This upper shell of a micro servo closes the gear chamber and hangs the servo in its panel; 50,000 are needed a year, and z runs from the servo's base, x from its centre. The panel touches it at z=19.5, with a 36.5 x 15.5 mm opening and four 3.6 mm rubber bushes on 43 x 7.2 mm, and the middle shell meets it at z=16.5, with a lip at each end that rises 0.8 mm into this shell's mouth and locates it with 0.04 mm of play on each side, and with four 1.6 mm thread-forming screws at x=±16.3, y=±5.8 that reach z=20.8. Inside, it locates a 10 mm bearing at x=6.7, z=26.5 to 29, and 1.2 mm pins at x=-2.4 and -9.25 that end at z=28.25 above gears topping out at z=26.2 and 26.5; around x=6.7 a 12.7 mm wheel turns up to z=22, and its lug, 2 mm wide and reaching 6.4 mm out and up to z=25.4, must be stopped 95 degrees either side of +x against 0.3 N m.

The shell must keep three axes in place and take screws, so it is moulded in glass-filled nylon with 1 mm walls. The mould parts at the panel face, z=19.5, and the walls lean in by 0.5 degrees both ways from there. The mounting tabs are 2.2 mm thick.

The bearing seat is 10.01 mm, a push fit. Above it, 0.5 mm of roof with an 8.8 mm hole keeps the outer ring in. Two bosses hang down to 0.1 mm above the gears and hold the pins in blind seats about 2 mm deep.

Beside the large wheel the side walls are relieved to a 6.65 mm radius at the seam, which narrows upward with the draft. This leaves 0.3 mm of air at the wheel's foot, 0.25 mm at its top and 0.24 mm past the lug. Two shoulders hang from the roof to z=22.3, so they miss the wheel and overlap the lug by 3.1 mm in height. At about 5.75 mm radius they take 0.3 / 0.00575 = 52 N. Four 1.35 mm pilot holes receive the screws.

The model, in build123d:

```python
"""Top case."""

import math
from build123d import *

LENGTH = 36
WIDTH = 15
CORNER_R = 1
DRAFT = 0.5
SEAM_Z = 16.5  # upper seam
TOP_WALL = 1
LEAD_IN = 0.3
EDGE_R = 0.3
SHOULDER_Z = 25.3
LEDGE_Z, LEDGE_X = 28.3, 9.8
STEP_Z, STEP_X = 27.6, 10.3
CROWN_Z, CROWN_L, CROWN_W, CROWN_SLOPE, CROWN_INSET = 29.5, 29, 11.8, 30, 0.2
PAD_X, PAD_L, PAD_W, PAD_H, PAD_R = -7, 9, 8, 0.5, 1.5
TAB_Z, TAB_T, TAB_SPAN, TAB_W = 19.5, 2.2, 49.5, 14.4
TAB_HOLE_D, TAB_SLOT_W = 3.6, 1.6  # for the rubber bushes of 2 mm mounting screws
TAB_PITCH_X, TAB_PITCH_Y = 43, 7.2
SCREW_INSET, POST_R = 1.7, 1.6
SCREW_PILOT_D = 1.35
SCREW_PILOT_DEPTH = 7.7
FAST_CENTRES, LAST_CENTRES = 6.85, 9.1
STAGE_4 = (0.5, 12, 24, 0.2, 7.34, 12.7, LAST_CENTRES)  # gear 3 to the output
OUTPUT_X = 6.7
CENTRE_X = OUTPUT_X - LAST_CENTRES  # pin of gears 1 and 3
MOTOR_X = CENTRE_X - FAST_CENTRES  # motor, and the pin of gear 2
ROOF_PLAY = 0.1
RIM_GAP = 0.3  # between a turning rim and what it passes
GEAR_3_FACE = 3.9
OUTPUT_FACE = 5.2
OUTPUT_Z = SEAM_Z + RIM_GAP
OUTPUT_TOP = OUTPUT_Z + OUTPUT_FACE
GEAR_3_TOP = OUTPUT_TOP + RIM_GAP + GEAR_3_FACE
GEAR_2_TOP = GEAR_3_TOP + RIM_GAP
PIN_D = 1.2
PIN_TOP = 28.25
PIN_BOSS_D = 3
LUG_W = 2
LUG_H = 3.4
STOP_T, STOP_L, STOP_R = 1.2, 4, 5.1
TRAVEL, OVERTRAVEL = 90, 5  # commanded each way from neutral, and from there on to the stop
BEARING_D, BEARING_W, BEARING_Z = 10, 2.5, 26.5
BEARING_SLIP = 0.01  # a push fit; the bearing is captive between the shaft's shoulder and the roof
ROOF_HOLE_D = 8.8
ON_BASE = (Align.CENTER, Align.CENTER, Align.MIN)
SCREW_PLACES = [(x * (LENGTH / 2 - SCREW_INSET), y * (WIDTH / 2 - SCREW_INSET)) for x in (-1, 1) for y in (-1, 1)]


def level(z):
    return Plane.XY.offset(z)


def tan(degrees):
    return math.tan(math.radians(degrees))


def tip_radius(stage, pinion=False):
    return stage[4 if pinion else 5] / 2


def blind_hole(d, depth, lead_in=LEAD_IN):
    """A flat-bottomed hole with a chamfered mouth, from z = 0 downward."""
    with BuildPart() as hole:
        with BuildSketch(Plane.XZ):
            Polygon((0, 0), (0, -depth), (d / 2, -depth), (d / 2, -lead_in), (d / 2 + lead_in, 0), align=None)
        revolve(axis=Axis.Z)
    return hole.part


def case_outline(z, inset=0.0):
    with BuildSketch(level(z)) as outline:
        RectangleRounded(LENGTH - 2 * inset, WIDTH - 2 * inset, max(CORNER_R - inset, EDGE_R))
    return outline.sketch


def chamber_outline(z, wall, inset=0.0):
    """The inside of the case between its four screw posts."""
    post = 2 * (SCREW_INSET + POST_R + inset)
    with BuildSketch(level(z)) as outline:
        Rectangle(LENGTH - 2 * (wall + inset), WIDTH - 2 * (wall + inset))
        with GridLocations(LENGTH, WIDTH, 2, 2):
            RectangleRounded(post, post, POST_R + inset, mode=Mode.SUBTRACT)
    return outline.sketch


def drafted(outline, height, angle=DRAFT):
    """A prism on a level outline, upward or downward, whose sides lean in by the draft angle."""
    with BuildPart() as prisms:
        for face in outline.faces():
            neutral = Plane(face.center(), z_dir=(0, 0, height))
            with BuildPart() as prism:
                extrude(face, abs(height), dir=neutral.z_dir)
                draft([f for f in prism.faces() if abs(f.normal_at().Z) < 0.5], neutral, angle)
    return prisms.part


def roof_profile(inset=0.0):
    """Side view of the top case, with its sloping shoulders."""
    end, shoulder = LENGTH / 2 + 1, SHOULDER_Z - inset
    cable_fall = (LEDGE_Z - SHOULDER_Z) / (LENGTH / 2 - LEDGE_X)
    motor_fall = (STEP_Z - SHOULDER_Z) / (LENGTH / 2 - STEP_X)
    with BuildSketch(Plane.XZ) as profile:
        Polygon((-end, SEAM_Z), (end, SEAM_Z), (end, shoulder - cable_fall), (LEDGE_X, LEDGE_Z - inset),
                (inset - LEDGE_X, LEDGE_Z - inset), (inset - STEP_X, STEP_Z - inset), (-end, shoulder - motor_fall), align=None)
    return profile.sketch


def crown(inset=0.0):
    """The raised, round-ended part of the roof."""
    foot = SHOULDER_Z - 1 - inset
    spread = 2 * ((CROWN_Z - foot) * tan(CROWN_SLOPE) - inset / math.cos(math.radians(CROWN_SLOPE)))
    with BuildPart() as part:
        with BuildSketch(level(foot), mode=Mode.PRIVATE) as foot_outline:
            SlotOverall(CROWN_L + spread, CROWN_W + spread)
        add(drafted(foot_outline.sketch, CROWN_Z - inset - foot, CROWN_SLOPE))
    return part.part


def gear_chamber():
    """The room inside the top case."""
    with BuildPart() as room:
        extrude(roof_profile(TOP_WALL), WIDTH, both=True)
        add(crown(TOP_WALL))
        add(drafted(chamber_outline(SEAM_Z, TOP_WALL), CROWN_Z - SEAM_Z), mode=Mode.INTERSECT)
        # the side walls are relieved for the output gear and its lug
        with BuildSketch(level(SEAM_Z), mode=Mode.PRIVATE) as relief:
            with Locations((OUTPUT_X, 0)):
                Circle(tip_radius(STAGE_4) + RIM_GAP)
        add(drafted(relief.sketch, OUTPUT_TOP + LUG_H + RIM_GAP - SEAM_Z))
    return room.part


ceiling = CROWN_Z - TOP_WALL
pin_bosses = [(CENTRE_X, GEAR_3_TOP + ROOF_PLAY), (MOTOR_X, GEAR_2_TOP + ROOF_PLAY)]
with BuildPart() as raised:
    add(crown())
    fillet(raised.edges().group_by(Axis.Z)[-1], EDGE_R)
    add(drafted(case_outline(TAB_Z, CROWN_INSET), CROWN_Z), mode=Mode.INTERSECT)
with BuildPart() as fittings:
    # bearing housing and the bosses of both gear pins
    with BuildSketch(level(ceiling + TOP_WALL / 4), mode=Mode.PRIVATE) as housing:
        with Locations((OUTPUT_X, 0)):
            Circle(BEARING_D / 2 + TOP_WALL)
    add(drafted(housing.sketch, BEARING_Z - ceiling - TOP_WALL / 4))
    for x, z in pin_bosses:
        with BuildSketch(level(ceiling), mode=Mode.PRIVATE) as boss:
            with Locations((x, 0)):
                Circle(PIN_BOSS_D / 2)
        add(drafted(boss.sketch, z - ceiling, 2 * DRAFT))
    # shoulders that stop the output gear's lug beyond the commanded travel
    with BuildSketch(level(ceiling), mode=Mode.PRIVATE) as stops:
        for side in (-1, 1):
            with Locations(Location((OUTPUT_X, 0), side * (TRAVEL + OVERTRAVEL))):
                with Locations((STOP_R + STOP_L / 2, side * (LUG_W + STOP_T) / 2)):
                    Rectangle(STOP_L, STOP_T + 2 * (ceiling - OUTPUT_TOP) * tan(DRAFT))
    add(drafted(stops.sketch, OUTPUT_TOP + RIM_GAP - ceiling))
with BuildPart() as room:
    add(gear_chamber())
    add(fittings.part, mode=Mode.SUBTRACT)
with BuildPart() as case:
    # walls, drafted both ways from the underside of the tabs
    add(drafted(case_outline(TAB_Z), CROWN_Z - TAB_Z))
    extrude(roof_profile(), WIDTH, both=True, mode=Mode.INTERSECT)
    roof = case.faces().filter_by(lambda f: f.normal_at().Z > 0.3)
    rim = [e for f in roof for e in f.edges() if abs(e.center().Y) > 1 or abs(e.center().X) > LEDGE_X + 1]
    fillet(rim, EDGE_R)
    add(drafted(case_outline(TAB_Z), SEAM_Z - TAB_Z))
    add(raised.part)
    # pad over the gear pins
    with BuildSketch(level(CROWN_Z), mode=Mode.PRIVATE) as pad:
        with Locations((PAD_X, 0)):
            RectangleRounded(PAD_L, PAD_W, PAD_R)
    add(drafted(pad.sketch, PAD_H, CROWN_SLOPE / 2))
    # mounting tabs
    with BuildSketch(level(TAB_Z), mode=Mode.PRIVATE) as tabs:
        RectangleRounded(TAB_SPAN, TAB_W, CORNER_R)
        with GridLocations(TAB_PITCH_X, TAB_PITCH_Y, 2, 2):
            Circle(TAB_HOLE_D / 2, mode=Mode.SUBTRACT)
        with GridLocations(TAB_SPAN, TAB_PITCH_Y, 2, 2):
            Rectangle(TAB_SPAN - TAB_PITCH_X, TAB_SLOT_W, mode=Mode.SUBTRACT)
    add(drafted(tabs.sketch, TAB_T))
    add(room.part, mode=Mode.SUBTRACT)
    # seats of the bearing and the pins, and the screws' pilot holes
    with Locations(Location((OUTPUT_X, 0, BEARING_Z), (180, 0, 0))):
        add(blind_hole(BEARING_D + BEARING_SLIP, BEARING_W), mode=Mode.SUBTRACT)
    with Locations((OUTPUT_X, 0, ceiling)):
        Cylinder(ROOF_HOLE_D / 2, 2 * TOP_WALL, align=ON_BASE, mode=Mode.SUBTRACT)
    for x, z in pin_bosses:
        with Locations(Location((x, 0, z), (180, 0, 0))):
            add(blind_hole(PIN_D, PIN_TOP + ROOF_PLAY - z), mode=Mode.SUBTRACT)
    with Locations([Location((x, y, SEAM_Z), (180, 0, 0)) for x, y in SCREW_PLACES]):
        add(blind_hole(SCREW_PILOT_D, SCREW_PILOT_DEPTH), mode=Mode.SUBTRACT)

result = case.part
```
